A gripper's two jaws are worked by a cross pin, 10 mm thick and 70 mm long, that slides along the centreline. Each end of the pin needs a straight guide, fixed to a side plate whose inner face is 41 mm from the mid-plane. Measured back from the jaws' pivots, the pin travels from 28 to 53 mm. The plate has holes for two M10 screws at 42 mm and two 6 mm dowels at 25 mm, all 27 mm either side of the centreline; the screws reach 15.5 mm past the plate. Spacers at the pivots reach 12.5 mm back, and the jaws move within 16 mm of the mid-plane. If one jaw alone meets the casting, the pin pushes sideways with 3 kN on each guide. Spray gets in. 800 a year.

Most of this is a plain rectangle, so I saw 50 mm lengths from 76.2 x 19.05 mm flat bar. The bar is 42CrMo4, bought already tempered, so nothing warps in hardening after the groove is cut.

The groove runs the whole length, open at both ends, and spray and chips can leave it. It is 10.6 mm wide for the 10 mm pin, with its floor 35.5 mm from the mid-plane, half a millimetre beyond the pin's end. The pin touches the flat wall along a line 13 mm long, so 3 kN makes 0.418 × √(3,000 × 206,000 / (13 × 5)) = 1,290 MPa. Tempered bar of this thickness yields at 750 MPa, and under a line it begins to give at about 1.67 × 750 = 1,250 MPa, so as drawn the pin can dent the groove's walls. Before the block is made, its drawing must ask for the groove to be nitrided 0.3 mm deep after milling, with the screw and dowel holes stopped off; this is done below the tempering heat and hardly warps the block. Behind the floor 5.5 mm of steel remains.

The inner face stays 6 mm clear of the jaws, and the front end 4.5 mm clear of the pivot spacers. The M10 threads take the plate's screws directly, and two reamed holes for the dowels keep the groove parallel to the rod.

The part in build123d (millimetres):

```python
"""Guide block. x runs toward the jaws, whose pivots stand at x = 394; y = 0 is the mid-plane, and the pin slides along z = 0."""

import math
from typing import NamedTuple
from build123d import *

PEDESTAL_H = 600
SHOULDER_X, SHOULDER_Z = 320, 780
LOWER_ARM = 1075
ELBOW_RISE = 200
FOREARM = 1142.5
FLANGE_X = 200
POSE = {1: -48, 2: 20.5, 3: 27.5, 4: 0, 5: -56, 6: 0}
BASE = Pos(0, 0, PEDESTAL_H) * Rot(0, 0, -90)
FRAME = BASE * Rot(0, 0, POSE[1])
ARM = FRAME * Pos(SHOULDER_X, 0, SHOULDER_Z) * Rot(0, POSE[2], 0)
HOUSING = ARM * Pos(0, 0, LOWER_ARM) * Rot(0, POSE[3], 0)
TUBE = HOUSING * Pos(0, 0, ELBOW_RISE) * Rot(POSE[4], 0, 0)
TILT = TUBE * Pos(FOREARM, 0, 0) * Rot(0, POSE[5], 0)
TOOL = TILT * Pos(FLANGE_X, 0, 0) * Rot(POSE[6], 0, 0)
X = Vector(1, 0, 0)
Y = Vector(0, 1, 0)
DOWEL_FIT = 0.02  # a dowel's hole is so much smaller in the piece that keeps it, and larger in the other
G_HALF, G_QUARTER = 20.955, 13.157  # pipe threads, ISO 228
PITCH = {3: 0.5, 4: 0.7, 5: 0.8, 6: 1, 8: 1.25, 10: 1.5, 12: 1.75, 16: 2, 24: 3, G_HALF: 1.814, G_QUARTER: 1.337}
TAP_DRILL = {3: 2.5, 4: 3.3, 5: 4.2, 6: 5, 8: 6.8, 10: 8.5, 12: 10.2, 16: 14, 24: 21, G_HALF: 19, G_QUARTER: 11.8}
CLEARANCE = {3: 3.4, 4: 4.5, 5: 5.5, 6: 6.6, 8: 9, 10: 11, 12: 13.5, 16: 17.5, 24: 25}


def point(axis, level, u=0, v=0):
    """A point at a level along an axis; u and v are the other two coordinates, in the order x, y, z."""
    return Vector(level, u, v) if abs(axis.X) > 0.5 else Vector(u, level, v) if abs(axis.Y) > 0.5 else Vector(u, v, level)


def facing(origin, way, side=None):
    """The place of a piece whose z points this way, and whose x points to that side."""
    return Location(Plane(origin, x_dir=side or (Y if abs(way.X) > 0.99 else X - way * way.X), z_dir=way))


def polar(radius, angle, centre=(0, 0)):
    return centre[0] + radius * math.cos(math.radians(angle)), centre[1] + radius * math.sin(math.radians(angle))


def corners(*points):
    """The circles of a polygon whose corners (u, v, radius) are rounded, counter-clockwise."""
    points = [(*p, 0)[:3] for p in points]
    if sum(a[0] * b[1] - a[1] * b[0] for a, b in zip(points, points[1:] + points[:1])) < 0:
        points.reverse()
    circles = []
    for before, (u, v, radius), after in zip(points[-1:] + points, points, points[1:] + points[:1]):
        back, on = (Vector(*before[:2]) - Vector(u, v)).normalized(), (Vector(*after[:2]) - Vector(u, v)).normalized()
        centre = Vector(u, v) + ((back + on) * (radius / abs(on.cross(back).Z)) if radius else Vector())
        circles.append((centre.X, centre.Y, math.copysign(radius, on.cross(back).Z)))
    return circles


def outline(axis, level, circles):
    """The sketch inside a belt that runs counter-clockwise round circles (u, v, radius); a negative radius is a hollow."""
    on = lambda circle, angle: point(axis, level, *polar(circle[2], angle, circle))
    if len(circles) == 1:
        return Face(Wire.make_circle(circles[0][2], Plane(facing(point(axis, level, *circles[0][:2]), axis))))
    normals = [math.degrees(math.atan2(b[1] - a[1], b[0] - a[0]) - math.acos((a[2] - b[2]) / math.dist(a[:2], b[:2]))) for a, b in zip(circles, circles[1:] + circles[:1])]
    edges = []
    for circle, following, enter, leave in zip(circles, circles[1:] + circles[:1], normals[-1:] + normals, normals):
        if circle[2]:
            turn = (leave - enter) % 360 - 360 * (circle[2] < 0)
            edges.append(Edge.make_three_point_arc(on(circle, enter), on(circle, enter + turn / 2), on(circle, leave)))
        edges.append(Edge.make_line(on(circle, leave), on(following, leave)))
    return Face(Wire(edges))


class Drilling(NamedTuple):
    """A drilled hole: its mouth, the way in, and its thread or reamed size."""
    at: Vector
    way: Vector
    d: float
    depth: float
    tap: float = 0
    thread: float = 0
    ream: float = 0

    def solid(self):
        r, wide = self.d / 2, (self.tap or self.ream) / 2
        mouth = [(wide + 0.5, 0), (wide, 0.5)] if self.ream else [(wide or r, 0)]
        line = [(0, 0), *mouth, *([(wide, self.thread), (r, self.thread)] if self.tap else [(wide, self.depth)] * bool(self.ream)), (r, self.depth), (0, self.depth + 0.6 * r)]
        return Solid.revolve(outline(Y, 0, corners(*line)), 360, Axis.Z).moved(facing(self.at, self.way))


def tapped(at, way, size, thread):
    return Drilling(Vector(at), way, TAP_DRILL[size], thread + 2 * PITCH[size], size, thread)


def reamed(at, way, size, depth):
    return Drilling(Vector(at), way, size - (0.2 if size <= 13 else 0.5), depth, ream=size)


class Bolts(NamedTuple):
    """A set of screws in a link: where their heads bear, the way their shanks point, and the thickness that they clamp."""
    link: Location
    size: float
    length: float
    heads: list
    way: Vector
    grip: float

    def clear(self):
        return [Drilling(Vector(p), self.way, CLEARANCE[self.size], self.grip + 0.5) for p in self.heads]

    def threads(self, through=0):
        depth = through + 2 * PITCH[self.size] if through else math.ceil(self.length - self.grip + 1.5 * PITCH[self.size])
        return [tapped(Vector(p) + self.way * self.grip, self.way, self.size, depth) for p in self.heads]

    def spot_faces(self, d, depth):
        return [Seat(Vector(p), -self.way, d, depth) for p in self.heads]

    def places(self):
        return [self.link * facing(p, -self.way) for p in self.heads]


class Seat(NamedTuple):
    """A machined round face or bore: the middle of its floor and the way out. A boss may stay in it; lead chamfers the bore's mouth or the boss's end; a fine one holds a press fit."""
    at: Vector
    out: Vector
    d: float
    depth: float
    lead: float = 0
    boss: float = 0
    fine: bool = False

    def solid(self):
        r, core, top, lead = self.d / 2, self.boss / 2, self.depth, self.lead
        rim = [(r, top - lead), (r + lead, top)] if lead and not core else [(r, top)]
        hub = [(core - lead, top), (core, top - lead)] if lead and core else [(core, top)]
        return Solid.revolve(outline(Y, 0, corners((core, 0), (r, 0), *rim, *hub)), 360, Axis.Z).moved(facing(self.at, self.out))


class Flat(NamedTuple):
    """A milled face or pocket inside an outline: the level of its floor and the way out."""
    level: float
    out: Vector
    circles: list
    depth: float

    def solid(self):
        return Solid.extrude(outline(self.out, self.level, self.circles), self.out * self.depth)


def machine(*groups):
    """Takes seats, flats and holes out of the piece that is being built."""
    for features in groups:
        add([feature.solid() for feature in features], mode=Mode.SUBTRACT)


PLATE_T = 9.53
PLATE_GAP = 41
PIVOT_X = 394
PIVOT_Z = 27
BLOCK_X, BLOCK_L, BLOCK_H, BLOCK_T = 352, 50, 76.2, 19.05
SLOT_PIN = 10
SLOT_PIN_L = 70
SIDE_BOLTS = [Bolts(TOOL, 10, 25, [(x, s * (PLATE_GAP + PLATE_T), z) for x in (BLOCK_X, PIVOT_X) for z in (-PIVOT_Z, PIVOT_Z)], Y * -s, PLATE_T) for s in (1, -1)]
SIDE_DOWELS = [(369, z) for z in (-PIVOT_Z, PIVOT_Z)]
BLOCK_HOLES = [*SIDE_BOLTS[0].threads(BLOCK_T)[:2], *[reamed(point(Y, PLATE_GAP, *p), -Y, 6 + DOWEL_FIT, 12) for p in SIDE_DOWELS]]
BLOCK_GROOVE = Flat(SLOT_PIN_L / 2 + 0.5, -Y, [(BLOCK_X + s * (BLOCK_L / 2 + 2), 0, SLOT_PIN / 2 + 0.3) for s in (-1, 1)], 14)

with BuildPart() as block:
    with Locations((BLOCK_X, PLATE_GAP - BLOCK_T / 2, 0)):
        Box(BLOCK_L, BLOCK_T, BLOCK_H)
    machine([BLOCK_GROOVE], BLOCK_HOLES)

result = block.part
```
